A steel piston, 14.6 mm in diameter, slides in a hard-anodised 15 mm aluminium bore. A gear pushes it sideways, and the two metals must never touch. Design the guide ring that sits in a groove near each end of the piston. The groove is 13 mm in diameter at its floor and 3.3 mm wide, and the ring has to go on over the full 14.6 mm.

The worst ring carries about 80 N sideways while sliding up to 18.6 mm per stroke. It gets a film of grease at assembly and no more; the air is dry, at 5 to 50 °C. The ring need not seal, as lip seals do that. Each actuator uses four, so we need 12,000 a year.

Acetal slides well on an anodised bore with little grease, and 12,000 small rings a year justify an injection mould.

The outside is 14.85 mm, which leaves 0.075 mm to the bore all round. With the inside at 13 mm, on the groove's floor, the steel still stands 0.125 mm off the bore when the ring is pressed against it.

The ring is 3 mm wide, so it has 0.3 mm of play in its groove. 80 N over 14.85 x 3 mm is 1.8 MPa, a light load for acetal.

A 1 mm split lets the ring spring open over the piston. The wall is an even 0.925 mm, thin enough to bend open and simple to mould.

CAD program (FreeCAD, mm):

```python
"""Wear ring."""

import FreeCAD as App
import Part
from FreeCAD import Vector

WEAR_W = 3
WEAR_ID = 13
WEAR_OD = 14.85
WEAR_SPLIT = 1

ring = Part.makeCylinder(WEAR_OD / 2, WEAR_W, Vector(0, 0, -WEAR_W / 2))
bore = Part.makeCylinder(WEAR_ID / 2, WEAR_W + 2, Vector(0, 0, -WEAR_W / 2 - 1))
split = Part.makeBox(
    WEAR_SPLIT,
    WEAR_OD / 2,
    WEAR_W + 2,
    Vector(-WEAR_SPLIT / 2, WEAR_OD / 4, -WEAR_W / 2 - 1),
)

result = ring.cut(bore).cut(split)
Part.show(result)
```
